Contact for the encoder socket of a servo motor; eight stand in each socket, 480,000 a year in all. z = 0 is the underside of the socket's plate, positive toward the plug.

- Plug: takes a contact 0.6 × 0.3 mm in section, with its tip at z 3.8.
- Socket: plastic from z −1 to 0.9, moulded round the contact. It must hold against both plugging and unplugging.
- Neighbouring contacts: 1.7 mm away across the thickness, 2 mm away across the width.
- Lead: 0.6 mm over its insulation, soldered to the contact at z −2.5.
- Current 0.1 A at 5 V, with serial data; vibration, and up to 100 °C.

Low-voltage data needs a contact that does not tarnish or go slack, so the pin is stamped from 0.3 mm phosphor bronze strip and gilded. The strip's thickness gives one side of the contact section; the die cuts the 0.6 mm width.

It is a straight flat pin, 6.6 mm long. The tip narrows to 0.18 mm over the last 0.42 mm, which leads it into the plug. At the other end 1.8 mm stands clear of the plastic for the soldered lead.

Two wings at z = 0, each 0.2 mm wide and 0.6 mm high, lie wholly inside the plastic and key the pin in both directions. With them it is 1 mm wide, so 1 mm of plastic still separates the two rows. Their corners are rounded 0.15 mm, which spares the plastic sharp notches.

The part in build123d (millimetres):

```python
"""Signal pin, drawn flat: y here is the brief's z, with the same zero, and z is the strip's thickness."""

from functools import cache
from build123d import *

PIN_T, PIN_W, PIN_TOP, PIN_TAIL = 0.3, 0.6, 3.8, 2.8
EYE_D = 1
UP = (Align.CENTER, Align.CENTER, Align.MIN)
CUT = Mode.SUBTRACT


def rounded(corners):
    """A face of (x, y, radius) corners."""
    with BuildSketch(mode=Mode.PRIVATE) as sketch:
        Polygon(*[c[:2] for c in corners], align=None)
        for radius in {c[2] for c in corners} - {0}:
            spots = [Vector(c[:2]) for c in corners if c[2] == radius]
            fillet([v for v in sketch.vertices() if any((Vector(v) - p).length < 1e-6 for p in spots)], radius)
    return sketch.face()


def contact(width, top, foot, wing, waist):
    """Outline of a flat contact: a pointed tip, two wings that key it into the plastic at waist, and its foot."""
    w, tip = width / 2, min(0.35 * width, 0.6)
    right = [(w, foot, 0), (w, waist - 0.3, 0), (w + wing, waist - 0.3, 0.15), (w + wing, waist + 0.3, 0.15), (w, waist + 0.3, 0), (w, top - 2 * tip, 0), (w - tip, top, 0)]
    return right + [(-x, y, r) for x, y, r in right[::-1]]


SIGNAL_PIN = contact(PIN_W, PIN_TOP, -PIN_TAIL, 0.2, 0)


def stamped(outline, thickness, eye=None):
    with BuildPart() as part:
        extrude(rounded(outline), thickness, dir=(0, 0, 1))
        if eye:
            with Locations(eye):
                Cylinder(EYE_D / 2, thickness, align=UP, mode=CUT)
    return part.part


@cache
def make_signal_pin():
    return stamped(SIGNAL_PIN, PIN_T)


result = make_signal_pin()
```
